In a laser sintering printer's heated chamber, lamps shine on a powder bed at 180 °C, and a belt and guide rails run along the back; this piece screens them from the lamps and carries a 20 mm insulating board of about 2 kg on its rear face. Measured from the chamber's inner left wall and from the deck, the roof lies at 393 mm, runs level to 708.5 mm, then drops at 55° to a low tunnel roof that begins at 920 mm along and 91 mm up; the sheet's inside corners have 2 mm radii. The piece stands over a fixed beam, 20 mm deep with its top at 80.2 mm, and is lowered over it together with the chamber; 300 are needed a year.

The screen has to close the space between beam and roof, stay flat beside the lamps and join a thin chamber for good. I cut it from 2 mm stainless 304 by laser, which gives the sloped outline without a tool, and it's TIG-welded to the chamber.

The outline follows the left wall, the roof and the 55° slope. Its two upper corners have 3 mm radii, so they clear the 2 mm bends of the sheet. The lower edge lies at 82.2 mm, 2 mm above the beam, so the chamber can come down without touching it.

On the right it ends 1.4 mm short of the foot of the slope. Beyond that the tunnel's roof is only 11 mm above the beam, and there is little left to screen. The plate is 918.6 mm long and 310.8 mm high. It stays plain, because the board behind needs a flat face to be bonded to.

The model, in FreeCAD:

```python
"""Gallery baffle. Keeps the lamps' heat from the rails and the belt.

Drawn where it stands in the printer, with z = 0 on the floor: the chamber's inner left wall
is at x = -420, the deck at z = 1047 and the middle of the beam at y = 538.
"""

import math
import FreeCAD as App
import Part
from FreeCAD import Vector

BED_Z = 1047
CHAMBER_X = (-420, 715)
CHAMBER_TOP = 1440
TUNNEL_X, TUNNEL_TOP, SLOPE = 500, 1138, 55
RISE = math.tan(math.radians(SLOPE))
RIDGE_X = TUNNEL_X - (CHAMBER_TOP - TUNNEL_TOP) / RISE
ROLLER_D = 40
ROLLER_GAP = 0.2
ROLLER_Z = BED_Z + ROLLER_GAP + ROLLER_D / 2
MODULE, PINION_TEETH, RACK_Y = 1.5, 22, 538
RACK_PITCH_Z = ROLLER_Z + MODULE * PINION_TEETH / 2
RACK_TOP = RACK_PITCH_Z + 13.5

low = RACK_TOP + 32
points = [
    (CHAMBER_X[0], low),
    (CHAMBER_X[0], CHAMBER_TOP),
    (RIDGE_X, CHAMBER_TOP),
    (TUNNEL_X - 2 / RISE, TUNNEL_TOP + 2),
    (TUNNEL_X - 2 / RISE, low),
]
outline = Part.makePolygon([Vector(x, RACK_Y - 1, z) for x, z in points + points[:1]])
baffle = Part.Face(outline).extrude(Vector(0, 2, 0))

# the two top corners, through the sheet
corners = [e for e in baffle.Edges
           if abs(e.Length - 2) < 1e-4 and abs(e.CenterOfMass.z - CHAMBER_TOP) < 1e-4]
result = baffle.makeFillet(3, corners)
Part.show(result)
```
